In an air gripper, this part carries the piston's force to a hardened cross pin that moves both jaws. Datum: the pin's centre with the piston fully forward; distances run rearward along the piston's axis; mm.

- Pin: 4 m6, square to the axis, standing out equally both ways; it must slip in by hand.
- Jaw faces slide past on both sides, 4.22 from the axis along the pin.
- Across the pin, the jaws leave 7.3 each side of the axis.
- Room along the axis: 5.5 ahead of the pin at the front end of the stroke, 7 behind it at the rear end.
- Sintered bush, 8 bore, at 15.5 to 23.5, then a polyurethane lip seal for an 8 rod. The part enters both from the front.
- Piston: a socket 8 across and 4 deep, bottoming at 33.5, held by an M4 screw on the axis. An O-ring in the socket seals on the rod at 30.5 to 31.8.
- Force at 8 bar: 264 N pull, 304 N push; stroke 7.5.
- 1,500 a year.

A rod that runs in a bush and a seal, and a head that rubs between jaws, both need hard ground surfaces. Making them one piece avoids a joint in the load path. I turn it from 16MnCr5 bar, mill the flats, cross-drill, case-harden and grind.

The head is 14 mm in diameter and 8.4 across its flats, which leaves 0.02 to each jaw face. It reaches 4.5 ahead of the pin and 6 behind, so it keeps 1 mm clear at both ends of the stroke. The pin's hole is 4.04, a slip fit on a pin of about 4.01.

The rod is ground to 7.97. Behind the head a relief of 7.4 × 1.2 gives the wheel room to run out. The rod's end tapers to 7 over 1.4 mm, so that it opens the seal's lip without cutting it. An M4 thread, 8 deep, takes the piston's screw. It is masked from the carburising, because threads hardened right through would chip.

The model, in CadQuery:

```python
"""Jaw driver. Piston rod with a flatted head; the origin is on the drive pin, which lies along Y."""

import math
import cadquery as cq

M4 = (4, 0.7, 3.3)
M4_MOUTH = 4.4
POINT = 140  # drill point angle
LEAD = 0.3  # lead-in chamfer
ROD_D = 8
BUSH_X = 21  # this, ROD_SEAL_X, CHAMBER_X and PIN_X count from the front of the head's room, 5.5 ahead of the pin
BUSH_L = 8
ROD_SEAL_GROOVE = 5
LIP_T = 1
ROD_SEAL_X = BUSH_X + BUSH_L
CHAMBER_X = ROD_SEAL_X + ROD_SEAL_GROOVE + LIP_T
PIN_X = 5.5
PIN_D = 4
PIN_AS_SOLD = PIN_D + 0.01  # m6
PIN_HOLE = PIN_AS_SOLD + 0.03  # a slip fit on the pin
HEAD_D, HEAD_T, HEAD_NOSE, HEAD_BACK = 14, 8.4, 4.5, 6  # the driver's head, about its pin
HEAD_EDGE = 0.5
FLAT_EDGE = 0.2
ROD_PLAY, ROD_BEVEL, ROD_TIP_D = 0.03, 1.4, 7
RELIEF_D, RELIEF_W = 7.4, 1.2  # run-out for the grinding wheel
ROD_THREAD, ROD_DRILL = 8, 10
SOCKET_DEPTH = 4
ROD_L = CHAMBER_X + SOCKET_DEPTH - PIN_X


def point_length(d):
    """Length of a drill's cone."""
    return d / 2 / math.tan(math.radians(POINT / 2))


def hole(depth, mouth, thread, thread_depth):
    """What a countersunk hole takes away, from z = 0 down; a thread stands at its major diameter."""
    top, _, d = thread
    return (
        cq.Workplane("XZ")
        .polyline([
            (0, 0), (0, -depth - point_length(d)), (d / 2, -depth), (d / 2, -thread_depth),
            (top / 2, -thread_depth), (top / 2, (top - mouth) / 2), (mouth / 2, 0),
        ])
        .close()
        .revolve(360, (0, 0, 0), (0, 1, 0))
    )


rod = (ROD_D - ROD_PLAY) / 2
driver = (
    cq.Workplane("XZ")
    .polyline([
        (0, -HEAD_NOSE), (HEAD_D / 2 - HEAD_EDGE, -HEAD_NOSE), (HEAD_D / 2, HEAD_EDGE - HEAD_NOSE),
        (HEAD_D / 2, HEAD_BACK - HEAD_EDGE), (HEAD_D / 2 - HEAD_EDGE, HEAD_BACK), (RELIEF_D / 2, HEAD_BACK),
        (RELIEF_D / 2, HEAD_BACK + RELIEF_W), (rod, HEAD_BACK + RELIEF_W),
        (rod, ROD_L - ROD_BEVEL), (ROD_TIP_D / 2, ROD_L), (0, ROD_L),
    ])
    .close()
    .revolve(360, (0, 0, 0), (0, 1, 0))
)
flats = cq.Workplane("XY").rarray(1, HEAD_T + HEAD_D, 1, 2).box(HEAD_D, HEAD_D, 2 * HEAD_BACK)
driver = driver.cut(flats).edges("|X").chamfer(FLAT_EDGE)
for side in ("<Y", ">Y"):
    driver = driver.faces(side).workplane(origin=(0, 0, 0)).cskHole(PIN_HOLE, PIN_HOLE + 2 * LEAD, 90)
driver = driver.cut(hole(ROD_DRILL, M4_MOUTH, M4, ROD_THREAD).translate((0, 0, ROD_L)))

result = driver
```
